This part holds an illuminated sign upright on the roof of a vending kiosk, from behind.

Positions are x from the kiosk's left side, height above the roof, and distance behind the sign's flat rear face.

- The sign weighs about 6 kg. Its M4 threads are at x 190, 370, 600 and 1030, height 60, and at x 505, height 270.
- Light strips stick to this part and shine forward into the sign. Their centres are at x 280 and 810, height 70, and x 478, height 170. Each needs a way through for its leads.
- Roof holes for M6 bolts: x 250, 640 and 1010, 35 mm behind.
- A cable gland, 17 mm across and 22 mm high, stands at x 560, 65 mm behind, and needs room for a spanner.
- The sign spans x 137 to 1085. It is about 175 mm high, with a peak of 348 mm near x 520. The support should stay out of sight behind it.
- A cleaner may push with 50 N at the top thread.
- Indoors; 200 a year.

Everything here is a flat face with holes, so one folded sheet does it: an upright against the sign and a foot on the roof. I take 2 mm DC01, laser-cut, folded once and powder coated.

The upright is 95 mm high and 880 mm long, which catches the four lower threads and stays behind the sign, except at a gap about 80 mm high near x 510, where the painted sheet shows. Only the peak needs more height, so a tapered tongue rises there to 285 mm for the fifth screw.

With 50 N at that screw, the tongue's 145 mm root sees 50 x 175 / (145 x 2² / 6) = 91 MPa. The long bend sees 23 MPa on average, and more near the tongue. DC01 yields at about 140 MPa or more.

The foot runs 60 mm back and takes the three M6 bolts. A 70 mm wide notch in its rear edge leaves the gland free for a spanner. Three 8 mm holes pass the light strips' leads.

The part in OpenSCAD (millimetres):

```openscad
// Sign stand: x from the kiosk's left side, y rearward with the sign's rear face at 110, z up with the roof at 1830.

$fn = 96;

HEIGHT = 1830;
SIGN_WAY = [560, 175];
CLEAR_4 = 4.5;
CLEAR_6 = 6.6;
SIGN_Y = 110;

SIGN_BOLTS = [for (x = [250, 640, 1010]) [x, SIGN_Y + 35]];
SIGN_SCREWS = [[190, 1890], [370, 1890], [600, 1890], [1030, 1890], [505, 2100]];
SIGN_STRIPS = [[280, 1900], [810, 1900], [478, 2000]];

left = 170;
right = 1050;
depth = 60;
flange_height = 95;
t = 2;
bend = 2;  // inside radius
eps = 0.1;

function arc(c, r, from, to, steps = 24) =
    [for (i = [0 : steps]) let (a = from + (to - from) * i / steps)
        c + r * [cos(a), sin(a)]];

// The section of the bent sheet, in y and z from its outer corner.
module folded() {
    centre = [t + bend, t + bend];
    polygon(concat(
        [[0, flange_height]],
        arc(centre, bend + t, 180, 270),
        [[depth, 0], [depth, t]],
        arc(centre, bend, 270, 180),
        [[t, flange_height]]
    ));
}

// Extrudes a sketch drawn in x and z rearward from start to end.
module slab_y(start, end) {
    translate([0, end, 0])
        rotate([90, 0, 0])
            linear_extrude(end - start)
                children();
}

// The sides run on down into the flange, which hides the lower corners.
module tongue() {
    offset(r = 12) offset(delta = -12)
        polygon([[408, 1887], [564, 1887], [540, 2115], [450, 2115]]);
}

module holes(centres, d) {
    for (c = centres)
        translate(c) circle(d = d);
}

module panel(centre, size, r) {
    translate(centre)
        offset(r = r)
            square(size - 2 * [r, r], center = true);
}

module sign_stand() {
    difference() {
        union() {
            translate([left, SIGN_Y, HEIGHT])
                rotate([90, 0, 90])
                    linear_extrude(right - left)
                        folded();
            slab_y(SIGN_Y, SIGN_Y + t) tongue();
        }

        slab_y(SIGN_Y - eps, SIGN_Y + t + eps) {
            holes(SIGN_SCREWS, CLEAR_4);
            holes(SIGN_STRIPS, 8);
        }

        translate([0, 0, HEIGHT - eps])
            linear_extrude(t + 2 * eps) {
                holes(SIGN_BOLTS, CLEAR_6);
                panel(SIGN_WAY, [70, 70], 10);
            }
    }
}

sign_stand();
```
